Two long side walls of a conveyor bed need a spacer across each end. Datum: the walls' end edge and lower edge.

- The walls' inner faces stand 524 mm apart. Keep that within 0.04 mm, for the bed has to drop onto two fixed pins in the deck.
- Each wall has countersunk M6 holes 10 mm in from its end, at heights of 10 and 30.
- A tray ends 21 mm in from the walls' ends, and wheels turn 40.6 mm above the lower edge.
- At one end of the bed a deflector sheet, under 1 kg, is fixed to the outside by two M5 screws, 490 apart at a height of 20.

No pressing force reaches it. The air is clean and dry. Twenty-four a year, the same piece at both ends.

Length is the only exacting size here. The piece is therefore a plain 20 x 40 mm flat bar of 6061, sawn over length, then milled at both ends to 524 ±0.04 mm and anodised. A folded sheet tie would be lighter but could not hold that length.

The section fills the room with 1 mm to spare toward the tray and 0.6 below the wheels. Its 40 mm height takes two M6 threads in each end, 20 apart and 16 deep, so the walls can't pivot about a single screw.

Two M5 threads, 11 deep, in one side face carry the deflector. They are cut in every tie, although only one end of the bed uses them, so that there is one part to make and stock.

The part in build123d (millimetres):

```python
"""End tie.

The origin is the bar's middle, 10 in from the walls' end edge and 20 above their lower edge.
x runs along the walls, y over the bar's height and z from wall to wall.
The M5 threads open in the face x = -10, which faces outward at the deflector's end.
"""

from collections import defaultdict
from build123d import *

WALL_Y = 262
TIE_W, TIE_H = 20, 40
CHUTE_SCREW_Y = 245
X = Vector(1, 0, 0)
Z = Vector(0, 0, 1)
BOTH = (-1, 1)
LOW = (Align.CENTER, Align.CENTER, Align.MIN)
COARSE = {3: 0.5, 4: 0.7, 5: 0.8, 6: 1, 8: 1.25, 10: 1.5, 12: 1.75, 16: 2}


def drilled(d, at, along, depth, through=True, **more):
    return dict(d=d, at=tuple(at), along=tuple(along), depth=depth, through=through, **more)


def tapped(size, at, along, length, through=False, pitch=None):
    lead = pitch or COARSE[size]
    return drilled(round(size - lead + 0.01, 1), at, along, length if through else length + 2.5 * lead, through, tap=size, tap_depth=length, pitch=lead)


def cut_holes(holes):
    """Cuts a list of holes into the part that is being built."""
    kinds = defaultdict(list)
    for h in holes:
        kinds[tuple((k, v) for k, v in h.items() if k not in ("at", "along"))].append(Plane(h["at"], z_dir=h["along"]).location)
    for kind, places in kinds.items():
        h = dict(kind)
        r = h.get("ream", h["d"]) / 2
        with Locations(*places):
            if "tap" in h:
                Cylinder(h["tap"] / 2, h["tap_depth"], align=LOW, mode=Mode.SUBTRACT)
            if not ("tap" in h and h["through"]):
                Cylinder(r, h["depth"], align=LOW, mode=Mode.SUBTRACT)
            if not h["through"]:
                with Locations((0, 0, h["depth"])):
                    Cone(h["d"] / 2, 0, 0.3 * h["d"], align=LOW, mode=Mode.SUBTRACT)
            if "countersink" in h:
                Cone(h["countersink"] / 2, r / 2, (h["countersink"] - r) / 2, align=LOW, mode=Mode.SUBTRACT)
            if "counterbore" in h:
                Cylinder(h["counterbore"][0] / 2, h["counterbore"][1], align=LOW, mode=Mode.SUBTRACT)


def rectangle(w, h, r=0):
    with BuildSketch() as s:
        RectangleRounded(w, h, r) if r else Rectangle(w, h)
    return s.sketch


TIE_HOLES = [tapped(6, (0, k * TIE_H / 4, s * WALL_Y), -s * Z, 16) for s in BOTH for k in BOTH] + [tapped(5, (-TIE_W / 2, 0, s * CHUTE_SCREW_Y), X, 11) for s in BOTH]
section = rectangle(TIE_W, TIE_H)
length = 2 * WALL_Y
holes = TIE_HOLES

with BuildPart() as part:
    extrude(section, amount=length / 2, both=True)
    cut_holes(holes)

result = part.part
```
